- Steel-walled server bay: carries one drive in and out of it, behind a moulded front.
- Datum: middle of the bay's mouth.
- Bay: walls 106 apart. Guides stand 1.8 in from them, lowest point 5.75 above the middle; supports 13.75 below. Next bay 28 below. The board with the drive's socket is 171 back.
- 3.5-inch drive: 101.6 ±0.25 wide, 26.1 high, middle 0.2 left, base 12.75 below. 6-32 side threads 6.35 above its base, 37.45 and 139.05 back. Its right flank sets the plug's position.
- 2.5-inch drive: M3 base threads 15.2 left and 46.5 right, 76.65 and 153.25 back.
- Front: rear face 16 back; screws 2.2 at 39.6 left, 9.35 below and 45.1 right, 9.35 above. Side grooves 12 deep, from 6.5 to 11.95 below. Its catch slides in a pocket open at the back, between 29 and 47.5 right, 5.05 above to 5.05 below, and must be shut in. Two rows of vents, 9.35 above and below.
- Light guide inside the right wall: 1.8 pegs 30, 95 and 158 back, 2.15 above.
- Plugging in takes 25 N. Air must pass between drives.
- 36,000 a year.

With 36,000 a year and this many holes, a progressive die is the clear choice. I use 0.8 mm galvanised steel: a U 105.5 wide, 0.25 clear of each bay wall, with walls 19 high that run under the guides. The rear corners of the walls' upper edges are chamfered to lead in under them.

A long bead in each wall bears on the drive. The right one is 1.35 deep and touches the drive's nominal flank, so it sets the plug. The left one is 0.65 deep, which makes 101.9 between them. The widest drive, 101.85, still enters, and the screws draw the left wall onto narrower ones. Their flat heads sit in the hollows behind the beads. They stand 0.99 high there, so the left ones come 0.34 out of their 0.65 hollow. Even on the widest drive, which draws the wall in by only 0.05, that makes 105.79 over all in a bay of 106.

The floor is mostly cut away, which widens the air gap between drives from 1.1 to 1.9. A 9 mm strip stays for the 2.5-inch drive's left-hand screws, and a diagonal brace keeps the empty pan square.

At the front, two prongs of the walls wedge into the grooves and carry the moulding. A flange takes its two screws.

The part in FreeCAD (millimetres):

```python
"""Tray pan. Two prongs of its walls wedge into the bezel and carry it. The front flange takes its screws and shuts the catch in, and leaves nearly all the vents free.

The origin is the middle of the bay's mouth; x runs to the right, y to the front and z down, so the floor is at the top of the model."""

from math import radians, tan
import FreeCAD as App
import Part
from FreeCAD import Vector

FRONT = 501.5
LIGHT = 0.8
BOARD_Y = 330.5
PAN_X = 52.75
PAN_Z = 13.55
PAN_EDGE = -5.5
PAN_REAR = -168.7
BEZEL = 16
DRIVE, DRIVE_X = (101.6, 147, 26.1), -0.2  # SFF-8301
MATED, TONGUE_ROOT = 8.35, (4.9, 4.6)  # SFF-8482: the plug's root from the board with the tray at its stop, and inside a 3.5 or 2.5 inch drive's end
DRIVE_REAR, SMALL_REAR = (BOARD_Y - FRONT + MATED - root for root in TONGUE_ROOT)
DRIVE_Z, DRIVE_PLAY, BEAD_W = PAN_Z - LIGHT, 0.3, 6.2  # play: between the pan's beads, for the drive's width of +-0.25
DRIVE_HOLE = 4.3  # ASME B18.2.8, for 6-32; a flat head (100 degrees, 6.65 across) seats in it, in the bead's hollow
DRIVE_SCREWS = [(DRIVE_REAR + 28.5 + y, DRIVE_Z - 6.35) for y in (0, 101.6)]
PLUG = (DRIVE_X + 20.68, DRIVE_Z - 3.5)  # SFF-8482
SMALL_HOLES = [(s * 30.86, y) for s in (-1, 1) for y in (14, 90.6)]  # SFF-8201, from the plug's end
PRONG_END, PRONG_Z = -4.5, (6.5, PAN_Z - 2 * LIGHT)  # the pan's walls run on into the bezel
WAIST = (-35.6, 20, 2.5)
CHANNEL = 5.2
VENTS = [(-47.3 + 7.7 * i, s * 9.35) for i in range(13) for s in (-1, 1)]
BOSSES = [VENTS[3], VENTS[24]]
PIPE_Z = (-0.5, -3.8)
PIPE_PEGS = (-30, -95, -158)
DRAFT = 0.5
SINK_PEG = (1.8, 2.8, 90)  # hole, head, cone
PIERCE = 1.7

X, Y, Z = Vector(1, 0, 0), Vector(0, 1, 0), Vector(0, 0, 1)


def block(lo, hi):
    """Box between two corners."""
    return Part.makeBox(*(b - a for a, b in zip(lo, hi)), Vector(*lo))


def edges(shape, along=None, towards=Vector()):
    """Edges that run along an axis and lie furthest in a direction; either may be left out."""
    far = max(e.CenterOfMass.dot(towards) for e in shape.Edges)
    return [
        e for e in shape.Edges
        if e.CenterOfMass.dot(towards) > far - 1e-5
        and (along is None or abs(e.tangentAt(e.FirstParameter).dot(along)) > 0.9999)
    ]


def fold(outer, inner, along, towards):
    """Bent sheet between an outer and an inner block, rounded at the same edges."""
    outer = outer.makeFillet(2 * LIGHT, edges(outer, along, towards))
    return outer.cut(inner.makeFillet(LIGHT, edges(inner, along, towards)))


def sink(hole, head, angle, depth, point, direction):
    """Cutter for a countersunk hole."""
    cone = Part.makeCone(head / 2, 0, head / 2 / tan(radians(angle / 2)), point, direction)
    return Part.makeCylinder(hole / 2, depth, point, direction).fuse(cone)


z, front = PAN_Z - LIGHT / 2, -BEZEL - LIGHT / 2
small = [(PLUG[0] - 4.8 + u, SMALL_REAR + v) for u, v in SMALL_HOLES]
strip = small[0][0]  # of floor, under a 2.5 inch drive's inner screws
(w0, w1, waist), rib = WAIST, CHANNEL + 1
(z0, z1), taper = PRONG_Z, (BEZEL + PRONG_END) * tan(radians(DRAFT))
(y0, level), (y1, _) = DRIVE_SCREWS

pan = fold(
    block((-PAN_X, PAN_REAR, PAN_EDGE), (PAN_X, front - 2, PAN_Z)),
    block((LIGHT - PAN_X, PAN_REAR, PAN_EDGE), (PAN_X - LIGHT, front - 2, PAN_Z - LIGHT)),
    Y, Z,
)
pan = pan.makeChamfer(3.5, edges(pan, X, -Y - Z))  # leads in between the guides

outline = [
    (front - 3, PAN_EDGE),
    (-BEZEL, PAN_EDGE),
    (-BEZEL, z0),
    (PRONG_END, z0 + taper),
    (PRONG_END, z1 - taper),
    (-BEZEL, z1),
    (front - 3, z1),
]
outline = [Vector(PAN_X - LIGHT, u, v) for u, v in outline]
prong = Part.Face(Part.makePolygon(outline + outline[:1])).extrude(X * LIGHT)
flange = fold(
    block((-43.6, front - 3, -12.8), (49, -BEZEL, PAN_Z)),
    block((-43.6, front - 3, -12.8), (49, -BEZEL - LIGHT, PAN_Z - LIGHT)),
    X, Y + Z,
)
pan = pan.fuse(prong).fuse(prong.mirror(Vector(), X)).fuse(flange).removeSplitter()

back, fore = front - PIERCE, front + PIERCE
for cutter in (
    block((-45, back, -PAN_Z), (w1, fore, -waist)),
    block((0, back, -PAN_Z), (41.5, fore, -rib)),
    block((w0, back, waist), (strip + 0.5, fore, PAN_Z + 2)),
    block((strip + 4.5, back, waist), (w1, fore, PAN_Z + 2)),
    block((0, back, rib), (42, fore, PAN_Z + 2)),
    *(Part.makeCylinder(2.4 / 2, 2 * PIERCE, Vector(u, back, v), Y) for u, v in BOSSES),
):
    pan = pan.cut(cutter)

# the air passes between two drives through the open floor
low, high = z - PIERCE, z + PIERCE
bay = block((-47, PAN_REAR + 4, low), (strip - 4.5, -26, high))
opening = (
    block((w0, -26, low), (strip + 0.5, -BEZEL + 1, high))
    .fuse(block((w0, -30, low), (strip - 4.5, -BEZEL + 1, high)))
    .fuse(bay.makeFillet(2, edges(bay, Z)))
    .fuse(block((strip + 4.5, PAN_REAR - 3, low), (42, -BEZEL + 1, high)))
)
# a brace keeps the empty tray square
brace = block((-2.5, -90, low), (2.5, 90, high)).rotated(Vector(), Z, 33.5).translated(Vector(-2.5, -93, 0))
pan = pan.cut(opening.cut(brace))

for y in PIPE_PEGS:
    pan = pan.cut(sink(*SINK_PEG, 2 * LIGHT, Vector(PAN_X, y, sum(PIPE_Z) / 2), -X))

for s, play in ((-1, DRIVE_PLAY), (1, 0)):  # the right bead sets the drive to its socket; the screws draw the left one onto it
    depth = round(PAN_X - LIGHT - DRIVE[0] / 2 - s * DRIVE_X - play, 2)
    x0, x1 = sorted(s * x for x in (PAN_X - LIGHT - depth, PAN_X - LIGHT / 2))  # rooted in the middle of the wall
    bead = block(
        (x0, y0 - 4 - depth, level - BEAD_W / 2 - depth),
        (x1, y1 + 4 + depth, level + BEAD_W / 2 + depth),
    )
    bead = bead.makeFillet(3 + depth, edges(bead, X))
    bead = bead.makeChamfer(depth, edges(bead, towards=X * -s))
    pan = pan.fuse(bead).cut(bead.translated(X * (s * LIGHT)))

for y, v in DRIVE_SCREWS:
    pan = pan.cut(Part.makeCylinder(DRIVE_HOLE / 2, 2 * PAN_X, Vector(-PAN_X, y, v), X))
for x, y in small:
    pan = pan.cut(sink(3.3, 4.4, 90, 2 * LIGHT, Vector(x, y, PAN_Z), -Z))

result = pan.removeSplitter()
Part.show(result)
```
